The user opens a vacuum pump's gas ballast with this knob, by finger and thumb, through one and a half turns between firm stops, during which it rises 1.5 mm. Taking the flat top of the valve body as datum, a hub 18 mm across stands 9.5 mm high, and above it a 7.5 mm spindle end with two flats 5 mm apart reaches from 10 to 14 mm when shut, with an M3 thread in its tip; two screws beside the hub sit in recesses that begin 15.25 mm from the axis and must be tightened with the knob already on. It lives on a warm pump in a laboratory, with oil and ordinary solvent vapour about, and 2,400 are wanted each year.

At 2,400 a year a simple mould pays, and it forms grip, socket and screw recess in one shot. Glass-filled PA6 stands oil, solvents and the warm housing, and keeps the flats of the socket from rounding.

The knob is 30 across, so its edge stays 0.25 mm inside the recesses of the body's screws and a hex key goes straight down past it. Its skirt reaches over the hub to 0.5 mm above the body and keeps dirt off the spindle's bore.

A bar 13 wide across the top gives finger and thumb a hold. It doesn't show the position: after one and a half turns it lies just as it did when shut, so the user must turn the knob to its stop to be sure. Two pockets from below hollow it, so its walls are mostly 2 to 4 mm, against sink marks; the skirt is 2 mm. The socket is 5.2 across its flats and 4 deep. Above it, 2 mm of floor takes the M3 screw, whose head lies in a 7 mm recess, below the fingers. All faces but the 3.4 mm screw hole have draft along the opening of the mould.

The part in CadQuery (millimetres):

```python
"""Ballast knob.

z = 0 is the skirt's lower edge, 0.5 above the flat top of the valve body when shut.
BALLAST_T, SPINDLE_L and KNOB_Z count from the underside of that body, which is 9 thick.
"""

import cadquery as cq

CLEAR = {3: 3.4, 4: 4.5, 5: 5.5, 6: 6.6, 8: 9}

BALLAST_T = 9
KNOB_D = 30
KNOB_SKIRT = 9.5
KNOB_H = 18
GRIP_W = 13
SPINDLE_L = 23
SPINDLE_END = 7.5
SPINDLE_FLAT = 5
KNOB_WALL = 2


def level(z):
    return cq.Workplane("XY", origin=(0, 0, z))


KNOB_Z = BALLAST_T + 0.5

seat, roof = SPINDLE_L - KNOB_Z, KNOB_SKIRT + 2

skirt = level(0).circle(KNOB_D / 2).extrude(roof, taper=2)
grip_outline = cq.Sketch().rect(KNOB_D - 3, GRIP_W).vertices().fillet(5)
grip = level(roof).placeSketch(grip_outline).extrude(KNOB_H - roof, taper=6)
body = skirt.union(grip).faces(">Z").edges().fillet(1)

hollow = (
    level(0)
    .circle(KNOB_D / 2 - KNOB_WALL)
    .extrude(KNOB_SKIRT, taper=2)
    .faces(">Z")
    .edges()
    .fillet(0.8)
)

pocket_outlines = (
    cq.Sketch()
    .push([(-8.5, 0), (8.5, 0)])
    .rect(4, 7)
    .reset()
    .vertices()
    .fillet(1.5)
)
pockets = (
    level(KNOB_SKIRT)
    .placeSketch(pocket_outlines)
    .extrude(KNOB_H - KNOB_WALL - KNOB_SKIRT, taper=2)
)

spindle_outline = (
    cq.Sketch()
    .circle(SPINDLE_END / 2 + 0.1)
    .rect(KNOB_D, SPINDLE_FLAT + 0.2, mode="i")
)
spindle = (
    level(KNOB_SKIRT)
    .placeSketch(spindle_outline)
    .extrude(seat - KNOB_SKIRT, taper=0.6)
)

screw_head = level(KNOB_H).circle(7 / 2).extrude(seat + KNOB_WALL - KNOB_H, taper=3)
screw = level(0).circle(CLEAR[3] / 2).extrude(KNOB_H)

result = body.cut(hollow).cut(pockets).cut(spindle).cut(screw_head).cut(screw)
```
